We need 40 rings a year to join the hull modules of an underwater vehicle, and to stiffen the hull at each seam. The hull is aluminium, 200 mm outside with an 8 mm wall, and must stand 125 bar of sea.

Measure from the seam. Each module offers a 185 H8 sealing bore that ends 38 mm in, behind a mouth of 187 mm that is 17 mm deep. Countersunk M4 screws come through the modules 13 mm either side, at 30, 60, 120 and 150 degrees from the top and mirrored; their tips reach radius 87.4. A 4 mm pin must stand out at starboard, 3 mm ahead of the seam, and another at the top, 3 mm behind it; both start at radius 87.5.

An equipment disc is screwed to either end face with four M4 on radius 86, at 45 degrees. Leave 130 mm clear through the middle for plugs. Air at 0.5 bar parts the joint in service.

Without frames, a long tube of this wall buckles at 2 x 70000/0.91 x (8/192)³ = 11 MPa, or 111 bar, so the ring has to be a real stiffener. I make it a T: a 74 mm long flange with a bore of 165 mm, and a 6 mm web in the middle that reaches in to 140 mm. It is turned from thick 6061-T6 tube and drilled in a jig.

The flange is 184.9 mm across, with two grooves for 3.5 mm cord at each end, 22 and 30 mm from the seam. A raised band of 186.8 mm fills the modules' wider mouths. The sixteen M4 holes lie in that band, on the sea side of the grooves. They are blind and stop short of the bore, so a screw hole can't leak into the hull.

The grooves leave 7.1 mm of flange, which has room for the end faces' M4 threads beneath them. Hard anodising protects the wetted band.

The model, in build123d:

```python
"""Joint ring. Joins two modules, and is a T frame against buckling; its screw holes are blind and lie outside the seals."""

from collections import namedtuple
from build123d import *

HULL_R = 100
EDGE = 0.4  # broken edges and small lead-ins
JOINT_R = 92.5  # 185 H8 sealing bore
LEAD_IN = 1  # radial step from the modules' bore to their mouth, and the ring's end chamfers, at 45 degrees
MOUTH_R, MOUTH_DEPTH = JOINT_R + LEAD_IN, 17  # wider, so that the O-rings pass the screw holes untouched
SPIGOT_PLAY = 0.05
RING_HALF, RING_BORE_R, RING_WEB, RING_WEB_R = 37, 82.5, 6, 70
RING_GROOVES = (22, 30)
JOINT_SCREW_OFFSET = 13
JOINT_SCREW_ANGLES = (30, 60, 120, 150, 210, 240, 300, 330)
INDEX_D, INDEX_OFFSET, INDEX_ANGLE, INDEX_FOOT_R = 4, 3, 90, 87.5
O_RING_GROOVES = {2: (2.7, 1.55), 3.5: (4.7, 2.9)}  # cord: width and depth of its ISO 3601 groove
DISC_SCREW_R = 86
PITCHES = {3: 0.5, 4: 0.7, 5: 0.8, 6: 1, 8: 1.25}


def radial(x, angle, r):
    """A place on the hull whose z points outward and whose x points forward."""
    return Pos(x, 0, 0) * Rot(angle, 0, 0) * Pos(0, 0, r)


def forward(x, y=0, z=0):
    """A place whose z points to the bow and whose y points up."""
    return Pos(x, y, z) * Location(Plane.YZ)


def aft(x, y=0, z=0):
    """A place whose z points to the stern and whose y points up."""
    return forward(x, y, z) * Rot(0, 180, 0)


def circle(place, r, count, start=0):
    return [place * Rot(0, 0, start + 360 * k / count) * Pos(r, 0, 0) for k in range(count)]


def joint_screws(x, r=HULL_R):
    return [radial(x, angle, r) for angle in JOINT_SCREW_ANGLES]


Drilling = namedtuple("Drilling", "place d depth thread thread_depth sink reamed", defaults=(0, 0, 0, False))


def plain(places, d, depth, sink=0, reamed=False):
    return [Drilling(place, d, depth, sink=sink, reamed=reamed) for place in places]


def tapped(places, thread, depth, pitch=None):
    pitch = pitch or PITCHES[thread]
    return [Drilling(place, round(thread - pitch, 1), depth + 1.6 * pitch, thread, depth) for place in places]


RING_HOLES = [
    *tapped([place for end in (-1, 1) for place in joint_screws(end * JOINT_SCREW_OFFSET, MOUTH_R)], 4, 7.2),
    *tapped(circle(forward(RING_HALF), DISC_SCREW_R, 4, 45) + circle(aft(-RING_HALF), DISC_SCREW_R, 4, 45), 4, 9),
    *plain([radial(INDEX_OFFSET, INDEX_ANGLE, MOUTH_R), radial(-INDEX_OFFSET, 0, MOUTH_R)], INDEX_D, MOUTH_R - INDEX_FOOT_R + 1)]


def drill(holes):
    """Cuts drilled, tapped and countersunk holes into the piece that is being built."""
    tools = []
    for hole in holes:
        r, mouth = hole.d / 2, max(hole.d, hole.thread) / 2
        points = [(EDGE, 0), (EDGE, hole.sink / 2 + EDGE), (mouth - hole.sink / 2, mouth)] if hole.sink else [(0, 0), (0, mouth)]
        if hole.thread:
            points += [(-hole.thread_depth, mouth), (-hole.thread_depth, r)]
        with BuildPart() as tool:
            revolve(upright(*points, (-hole.depth, r), (-hole.depth - 0.6 * r, 0)))
        tools.append(hole.place * tool.part)
    add(tools, mode=Mode.SUBTRACT)


def half_section(*points, origin=0):
    """A sketch through (station, radius) points; a third number is the radius of the arc that ends there."""
    with BuildSketch() as sketch:
        with BuildLine():
            for a, b in zip(points, points[1:] + points[:1]):
                start, end = (a[0] - origin, a[1]), (b[0] - origin, b[1])
                if len(b) == 3:
                    RadiusArc(start, end, b[2])
                else:
                    Line(start, end)
        make_face()
    return sketch.sketch


def upright(*points):
    """The same for a piece that is turned about z: (height, radius) points."""
    return Plane.ZX * half_section(*points)


def notch(middle, width, land, root):
    """A groove's four corners, toward rising stations."""
    return [(middle - width / 2, land), (middle - width / 2, root), (middle + width / 2, root), (middle + width / 2, land)]


def o_ring_grooves(stations, bore, cord, play=SPIGOT_PLAY):
    width, depth = O_RING_GROOVES[cord]
    return [point for x in stations for point in notch(x, width, bore - play, bore - depth)]


r, grooves = JOINT_R - SPIGOT_PLAY, sorted(end * x for x in RING_GROOVES for end in (-1, 1))
band, band_r = MOUTH_DEPTH - 0.5, MOUTH_R - 2 * SPIGOT_PLAY
with BuildPart() as ring:
    revolve(half_section((-RING_HALF + EDGE, RING_BORE_R), (-RING_HALF, RING_BORE_R + EDGE), (-RING_HALF, r - LEAD_IN), (-RING_HALF + LEAD_IN, r),
                         *o_ring_grooves(grooves[:2], JOINT_R, 3.5), (-band, r), (-band, band_r - EDGE), (EDGE - band, band_r),
                         (band - EDGE, band_r), (band, band_r - EDGE), (band, r), *o_ring_grooves(grooves[2:], JOINT_R, 3.5),
                         (RING_HALF - LEAD_IN, r), (RING_HALF, r - LEAD_IN), (RING_HALF, RING_BORE_R + EDGE), (RING_HALF - EDGE, RING_BORE_R),
                         *notch(0, RING_WEB, RING_BORE_R, RING_WEB_R)[::-1]), Axis.X)
    drill(RING_HOLES)

result = ring.part
```
